Two thin thermocouple pins stand out from a vacuum feedthrough behind a furnace's flange, where a knock could bend them and crack their ceramic. Design a guard for them; 60 a year, one per furnace.

- Datum: the tops of six screw heads, 7 mm across on a 27 mm circle. They clamp the vacuum joint, so the guard must come on and off without loosening them.
- The feedthrough's round steel neck, 19 mm across, rises to 8.5 mm above the datum. Ceramic follows to 11.5 mm.
- The pins, 1.6 and 2 mm thick and 8 mm apart, end at 33.2 mm.
- A plug goes on from the end. The technician must see the pins from the side while fitting it, as the thicker one shows the polarity.
- Room: 120 mm above the datum, and 26 mm from the axis to the neighbouring housings.
- It stands in air and is baked with the chamber at 200 °C.

The steel neck is sturdy enough to hold on to, so the guard is a sleeve that slips over it, turned from 304 stainless steel. The bore is 19.1 mm and the outside 25 mm, and its rear edge rests on the screw heads, overlapping each by 2.5 mm.

An M3 set screw, 4.5 mm up, grips the neck well below its 8.5 mm end. It bears on steel, not on ceramic, and the vacuum screws stay tight. The 2.95 mm wall gives it nearly six threads at 0.5 mm pitch.

The sleeve is 50.5 mm long and so reaches 17.3 mm past the pins; a knock from the end meets the sleeve first. Two milled slots, 13 mm wide and open at the end, lie in line with the pins. Their round floors are 19.5 mm up, so the last 13.7 mm of the pins shows from the side while the plug is brought on. The tip tapers to 21 mm over the last 3.5 mm.

The model, in FreeCAD:

```python
"""Pin guard."""

import FreeCAD as App
import Part
from FreeCAD import Vector

SLIP = 0.1  # play on the diameter of what slips together
BOSS_D = 19
GUARD_D, GUARD_L, GUARD_TIP_D, GUARD_TIP_L = 25, 50.5, 21, 3.5
GUARD_SLOT = 13
GUARD_SLOT_Z = 26
GUARD_THREAD = 3
GUARD_SCREW_Z = 4.5

# Sleeve with a tapered tip
body = Part.makeCylinder(GUARD_D / 2, GUARD_L - GUARD_TIP_L)
tip = Part.makeCone(GUARD_D / 2, GUARD_TIP_D / 2, GUARD_TIP_L, Vector(0, 0, GUARD_L - GUARD_TIP_L))
bore = Part.makeCylinder((BOSS_D + SLIP) / 2, GUARD_L + 2, Vector(0, 0, -1))
guard = body.fuse(tip).cut(bore)

# Slot across the sleeve, round at the bottom and open at the top
x, y, top = -GUARD_D, GUARD_SLOT / 2, GUARD_L + 1
left, right = Vector(x, -y, GUARD_SLOT_Z), Vector(x, y, GUARD_SLOT_Z)
arc = Part.Arc(left, Vector(x, 0, GUARD_SLOT_Z - y), right).toShape()
sides = Part.makePolygon([right, Vector(x, y, top), Vector(x, -y, top), left])
slot = Part.Face(Part.Wire([arc] + sides.Edges)).extrude(Vector(2 * GUARD_D, 0, 0))
guard = guard.cut(slot)

# Screw hole, through the +x wall only
screw = Part.makeCylinder(GUARD_THREAD / 2, GUARD_D, Vector(0, 0, GUARD_SCREW_Z), Vector(1, 0, 0))
guard = guard.cut(screw)

result = guard
Part.show(result)
```
